Under a swing set's beam, a bracket flange is bolted down to a round cross tube, and the gap between them has to be filled so that the joint can carry push as well as pull. The datum is the beam's axis.

- Flange: its flat underside lies 11 mm below the datum. The flat starts 37.5 mm out and ends at 60 mm.
- Cross tube: 25 mm across, its crest 25 mm below the datum, against the underside of the 50 mm beam.
- An upright M8 bolt passes through both, 46 mm out.
- Worst push is 1.9 kN, and 2.9 kN in test.
- Rain and wet air.
- Two per set, 40,000 a year.

The gap is 25 − 11 = 14 mm, so the length is given. What is left to choose is the ring. The flange is flat for only 8.5 mm on the beam's side of the bolt, which allows 17 mm across at most. A 14 × 2 tube stays inside that, and its 10 mm bore drops easily over the M8.

It has 75 mm² of section, so 2.9 kN gives 38 MPa in its body, light work for S235. The pieces are sawn from stock tube, tumbled to take off the burrs and powder-coated.

The ends are square, so the lower one touches the cross tube only along its crest. A saddle-shaped end would spread the load better, but it would cost another cut and would have to be turned the right way at assembly. The paint will mark there, and so will the steel: the ring meets the crest at only two spots, each 2 mm long. At S235's yield of 235 MPa, 2.9 kN needs 12.3 mm², so each spot widens to 3.1 mm and the crest beds about 0.1 mm into the spacer's end. That carries the load but slackens the bolt, so its nut must be nipped up again after the first rides.

The model, in CadQuery:

```python
"""Spacer, upright about its bolt's axis; z = 0 is its lower end, on the cross tube's crest, 25 mm below the beam's axis."""

import cadquery as cq

TUBE_D = 50
STRAP_Z = -11
SPACER_D, SPACER_WALL, SPACER_L = 14, 2, TUBE_D / 2 + STRAP_Z

result = (
    cq.Workplane("XY")
    .circle(SPACER_D / 2)
    .circle(SPACER_D / 2 - SPACER_WALL)
    .extrude(SPACER_L)
)
```
